This is the upper half of a leg exoskeleton's hinge; one piece serves hip, knee and ankle, 15 a year. From the hinge axis and the tube's middle plane: a 22 mm tube spigot, 24 mm long, enters from above at 86 mm, with flats facing forward 8 and 18 mm from its mouth; two 25 × 37 × 7 bearings with a 3 mm spacer between them end 13 mm outboard; add-on modules seat 15 mm outboard, with a 37 mm pilot 2 mm long, six M5 screws evenly spaced on a 60 mm circle, the first straight forward of the axis, and a 4 mm dowel 30 mm above the axis. The lower half's disc ends 7.5 mm inboard and its lug sweeps outside 44 mm radius. Its axle has a 29 mm shoulder, which passes through to the inner bearing, 4 mm inboard. Its 8 mm stop pin, at 35 mm radius, ends 3 mm inboard in a 0.8 mm chamfer. Counted from forward over up, it stands at 45° (hip, swinging −20 to 110°), 285° (knee, −110 to 0°) or 340° (ankle, −35 to 20°), and may take 70 N m.

Three joints from one piece means three stop slots in one face. Their arcs do not overlap, so all three fit on the 35 mm radius, each 8.4 mm wide and 4 mm deep. At 70 N m the pin presses with 2,000 N over the 2.2 mm behind its chamfer: 114 MPa, which 6061 bears, so I mill the piece from plate and add no steel.

The drum is 85 mm across, inside the sweep of the other lug, and 21 mm thick, which leaves 1.5 mm to the lower disc. The bearing seat is bored from the outer face to a 2 mm lip, so both bearings go in from one side and a module's pilot holds them. The M5 threads are 12 mm deep and end above the slots.

The lug is 32 × 30 mm, which leaves at least 4 mm round the 22 mm socket behind its lead-in. Two M5 set screws from the front bear on the spigot's flats. A 6.5 mm fillet leads the lug into the drum.

The model, in CadQuery:

```python
"""Joint housing. The upper half of a joint. Its outer face takes any module; one stop slot for each of the three joints.
z runs outward along the hinge axis from the tube's middle plane, y up, x forward."""

import math
import cadquery as cq

HIP_RANGE, KNEE_RANGE, ANKLE_RANGE = (-20, 110), (-110, 0), (-35, 20)  # forward is positive
LEAD_IN = 0.5
PITCH = {3: 0.5, 4: 0.7, 5: 0.8, 6: 1}
B6805 = (25, 37, 7)
DRUM_D = 85
LUG_W, LUG_T = 32, 30
FACE_Z = LUG_T / 2
UPPER_REACH = 86
UPPER_FLARE = 6.5
JOINT_GAP = 1.5
DRUM_Z = -6
SOCKET_D, SOCKET_DEPTH = 22, 24
SET_SCREWS = (8, 18)  # from the mouth of a socket
SEAT_Z = -4
SEAT_LIP_D = 33.5
MODULE_R, MODULE_SCREWS, MODULE_TAP, MODULE_DOWEL = 30, 6, 12, 4
STOP_R, STOP_D, STOP_SLOT, STOP_DEPTH = 35, 8, 8.4, 4  # for 70 N m from the wearer
STOPS = {"hip": (45, HIP_RANGE), "knee": (285, KNEE_RANGE), "ankle": (340, ANKLE_RANGE)}  # pin's angle, travel


def polar(r, angle):
    return r * math.cos(math.radians(angle)), r * math.sin(math.radians(angle))


def circle_of(r, count, start=0):
    return [polar(r, start + 360 * k / count) for k in range(count)]


def turned(*points):
    """A shape turned about z from its (radius, z) corners."""
    return cq.Workplane("XZ").polyline(points).close().revolve(360, (0, 0, 0), (0, 1, 0))


def drilled_depth(m, depth):
    return depth + 2.5 * PITCH[m]


def tapped(m, depth):
    """A blind tapped hole, down from z = 0."""
    core, deep = (m - PITCH[m]) / 2, drilled_depth(m, depth)
    return turned((0, 0), (m / 2, 0), (m / 2, -depth), (core, -depth), (core, -deep), (0, -deep - 0.6 * core))


def seat(d, depth):
    """A bore with its lead-in, down from z = 0."""
    return turned((0, 0), (d / 2 + LEAD_IN, 0), (d / 2, -LEAD_IN), (d / 2, -depth), (0, -depth))


def stop_arc(angle, travel):
    """Start and end of a stop slot's centre line; the pin meets its ends after that travel."""
    slack = math.degrees((STOP_SLOT - STOP_D) / 2 / STOP_R)
    return angle + travel[0] + slack, angle + travel[1] - slack


def stop_slot(start, end):
    """A round-ended slot along the stop circle, up from the drum's inner face."""
    inner, outer = STOP_R - STOP_SLOT / 2, STOP_R + STOP_SLOT / 2
    middle = (start + end) / 2

    def tip(angle, way):
        x, y = polar(STOP_R, angle)
        dx, dy = polar(STOP_SLOT / 2, angle + way * 90)
        return x + dx, y + dy

    return (
        cq.Workplane("XY", origin=(0, 0, DRUM_Z))
        .moveTo(*polar(inner, start))
        .threePointArc(polar(inner, middle), polar(inner, end))
        .threePointArc(tip(end, 1), polar(outer, end))
        .threePointArc(polar(outer, middle), polar(outer, start))
        .threePointArc(tip(start, -1), polar(inner, start))
        .close()
        .extrude(STOP_DEPTH)
    )


MODULE_HOLES = circle_of(MODULE_R, MODULE_SCREWS)
DOWEL_HOLE = polar(MODULE_R, 90)

# A drum, and a full-width lug that clears the other half
lug = cq.Workplane("XY").center(0, UPPER_REACH / 2).rect(LUG_W, UPPER_REACH).extrude(FACE_Z, both=True)
clearance = (
    cq.Workplane("XY", origin=(0, 0, -FACE_Z))
    .circle(DRUM_D / 2 + JOINT_GAP)
    .extrude(DRUM_Z + FACE_Z)
)
housing = (
    cq.Workplane("XY", origin=(0, 0, -FACE_Z))
    .circle(DRUM_D / 2)
    .extrude(LUG_T)
    .union(lug)
    .edges("|Z")
    .edges(cq.selectors.BoxSelector((-LUG_W, 1, -FACE_Z), (LUG_W, DRUM_D / 2, FACE_Z)))
    .fillet(UPPER_FLARE)
    .cut(clearance)
)

# Tube socket and its set screws
socket = seat(SOCKET_D, SOCKET_DEPTH).rotate((0, 0, 0), (1, 0, 0), -90).translate((0, UPPER_REACH, 0))
lug_screws = (
    cq.Workplane("YZ")
    .pushPoints([(UPPER_REACH - s, 0) for s in SET_SCREWS])
    .circle(5 / 2)
    .extrude(LUG_W / 2)
)
housing = housing.cut(socket).cut(lug_screws)

# Bearing seat and its lip
housing = housing.cut(seat(B6805[1], FACE_Z - SEAT_Z).translate((0, 0, FACE_Z)))
housing = housing.cut(cq.Workplane("XY").circle(SEAT_LIP_D / 2).extrude(FACE_Z, both=True))

# Module screws and dowel
module_screw = tapped(5, MODULE_TAP)
for x, y in MODULE_HOLES:
    housing = housing.cut(module_screw.translate((x, y, FACE_Z)))
dowel = cq.Workplane("XY", origin=(0, 0, FACE_Z)).moveTo(*DOWEL_HOLE).circle(MODULE_DOWEL / 2).extrude(-6)
housing = housing.cut(dowel)

# Stop slots
for stop in STOPS.values():
    housing = housing.cut(stop_slot(*stop_arc(*stop)))

result = housing
```
